This ring joins the housing of an excavator's drum cutter to the bearing unit below and carries the hydraulic motor above. Heights are from the lower joint.

- Below: a spigot of 249.85 mm, 12 mm high, with an O-ring; twelve M20 screws on 328 mm, entering 24 mm, the first at 0 degrees.
- Above: the motor's flange, 318 mm across, seats at 100 mm, with a spigot like the lower one; sixteen M16 screws on 290 mm enter 20 mm, the first at 11.25 degrees.
- Between: a seal cover seats at 66 mm, with a 199.85 mm spigot 12 mm deep; eight M8 screws on 226 mm enter 14 mm. A 180 mm shaft nut turns below it, up to 36 mm.
- Outside: a steel tube, 406 x 366 mm, ends at 96 mm.
- Radially at 39 mm: an M20 eye bolt at -105 degrees, and five M16 x 20 screws at 60 degree steps from it.
- Loads: 29 kNm of bending, 9.4 kNm of torque, 80 kN of thrust.
- 100 a year.

The shaft runs through both joints, so the two 250 mm pilots must be true to each other. I make the ring of S355, which welds to the tube. It is rough turned, drilled and tapped, welded in, and then all fits are turned in one set-up, so weld distortion is cut away.

A 364 mm spigot enters the tube with 1 mm all round. Below it the outside steps to 380 mm, so the tube's end overhangs by 13 mm and takes a 12 mm fillet weld. The recess above is 319 mm for the motor.

A web from 38 to 66 mm carries the seal cover. It clears the nut by 2 mm, and at 28 mm thick it holds the blind M8 threads. Its 200 mm bore takes the cover's spigot.

The radial threads lie midway between the M20 screws, whose drilled holes reach the same height. Bending adds at most 4 x 29 kNm / (12 x 0.328 m) = 29 kN to a joint screw.

The model, in CadQuery:

```python
"""Motor flange."""

from math import radians, tan
import cadquery as cq

EDGE, LEAD = 1, 2  # broken edges; lead-ins for spigots
TUBE_D = 406
TUBE_WALL = 20
NECK_D, NECK_H, STEP_D, STEP_H, STEP_CHAMFER, FLANGE_H, WELD_GAP = 360, 65, 380, 96, 3, 100, 1
PILOT_D = 250
WEB_D = 200
WEB_FROM = 38
WEB_TO = 66
RECESS_D = 319
FLANGE_TOP = 110
EYE_AT, EYE_H, EYE_M, EYE_SHANK_L, EYE_SEAT_D, EYE_SEAT_R, BLANK_M, BLANK_L = -105, 39, 20, 30, 44, 178, 16, 20  # eye bolt DIN 580
BLANKS_AT = [EYE_AT + 60 * k for k in range(1, 6)]
RIM_T = 36
JOINT_PCD = 328
JOINT_N = 12
JOINT_M = 20
JOINT_SCREW_L = 60
UPPER_COVER_T = 20
WEB_PCD = 226
WEB_N = 8
WEB_M = 8
WEB_SCREW_L = 25
WEB_SINK = 9
MOTOR_FLANGE_H = 60
MOTOR_PCD = 290
MOTOR_N = 16
MOTOR_M = 16
MOTOR_SCREW_L = 80
PITCH = {8: 1.25, 10: 1.5, 12: 1.75, 16: 2, 20: 2.5, 24: 3}
POINT = tan(radians(31)) / 2  # of a twist drill, over its diameter
TUBE_ID = TUBE_D - 2 * TUBE_WALL
JOINT_HOLES = cq.Workplane("YX").polarArray(JOINT_PCD / 2, 0, 360, JOINT_N)
WEB_HOLES = cq.Workplane("XY", origin=(0, 0, WEB_TO)).polarArray(WEB_PCD / 2, 0, 360, WEB_N)
MOTOR_HOLES = cq.Workplane("XY", origin=(0, 0, FLANGE_H)).polarArray(MOTOR_PCD / 2, 180 / MOTOR_N, 360, MOTOR_N)


def half_section(*corners):
    """The closed profile that is revolved about Z, from (diameter, z) corners."""
    return cq.Workplane("XZ").polyline([(d / 2, z) for d, z in corners]).close()


def rims(piece, *corners):
    """The circular edges at these (diameter, z) corners."""
    return piece.edges("%CIRCLE").filter(
        lambda e: any(abs(2 * e.radius() - d) + abs(e.Center().z - z) < 0.01 for d, z in corners)
    )


def radial(r):
    """A workplane on a round wall at the height of the eye bolt, facing outward along X."""
    return cq.Workplane("YZ", origin=(r, 0, EYE_H))


def turned(tool, azimuth):
    return tool.rotate((0, 0, 0), (0, 0, 1), azimuth)


def thread_depths(m, engaged):
    """How deep a blind hole is tapped and drilled for a screw that enters so far."""
    return engaged + 2 * PITCH[m], engaged + 5 * PITCH[m]


def blind_thread(places, m, engaged):
    """The tapped and drilled holes to cut, going down from these places."""
    tapped, deep = thread_depths(m, engaged)
    d = m - PITCH[m]
    hole = (
        half_section((0, 0), (m, 0), (m, -tapped), (d, -tapped), (d, -deep), (0, -deep - d * POINT))
        .revolve(360, (0, 0, 0), (0, 1, 0))
        .val()
    )
    return places.eachpoint(lambda loc: hole.moved(loc))


spigot = TUBE_ID - 2 * WELD_GAP
flange = half_section(
    (PILOT_D, 0), (NECK_D, 0), (NECK_D, NECK_H), (STEP_D, NECK_H), (STEP_D, STEP_H), (spigot, STEP_H), (spigot, FLANGE_TOP), (RECESS_D, FLANGE_TOP),
    (RECESS_D, FLANGE_H), (PILOT_D, FLANGE_H), (PILOT_D, WEB_TO), (WEB_D, WEB_TO), (WEB_D, WEB_FROM), (PILOT_D, WEB_FROM),
).revolve(360, (0, 0, 0), (0, 1, 0))
flange = rims(flange, (PILOT_D, 0), (PILOT_D, FLANGE_H), (WEB_D, WEB_TO), (spigot, FLANGE_TOP)).chamfer(LEAD)
flange = rims(flange, (NECK_D, 0)).chamfer(EDGE)
flange = rims(flange, (STEP_D, NECK_H)).chamfer(STEP_CHAMFER)

flange = (
    flange
    .cut(blind_thread(JOINT_HOLES, JOINT_M, JOINT_SCREW_L - RIM_T))
    .cut(blind_thread(MOTOR_HOLES, MOTOR_M, MOTOR_SCREW_L - MOTOR_FLANGE_H))
    .cut(blind_thread(WEB_HOLES, WEB_M, WEB_SCREW_L - UPPER_COVER_T + WEB_SINK))
)

blank = blind_thread(radial(NECK_D / 2), BLANK_M, BLANK_L)
for a in BLANKS_AT:
    flange = flange.cut(turned(blank, a))

eye_seat = radial(EYE_SEAT_R).circle(EYE_SEAT_D / 2).extrude(STEP_D / 2 - EYE_SEAT_R)
eye_thread = blind_thread(radial(EYE_SEAT_R), EYE_M, EYE_SHANK_L)
flange = flange.cut(turned(eye_seat, EYE_AT)).cut(turned(eye_thread, EYE_AT))

result = flange
```
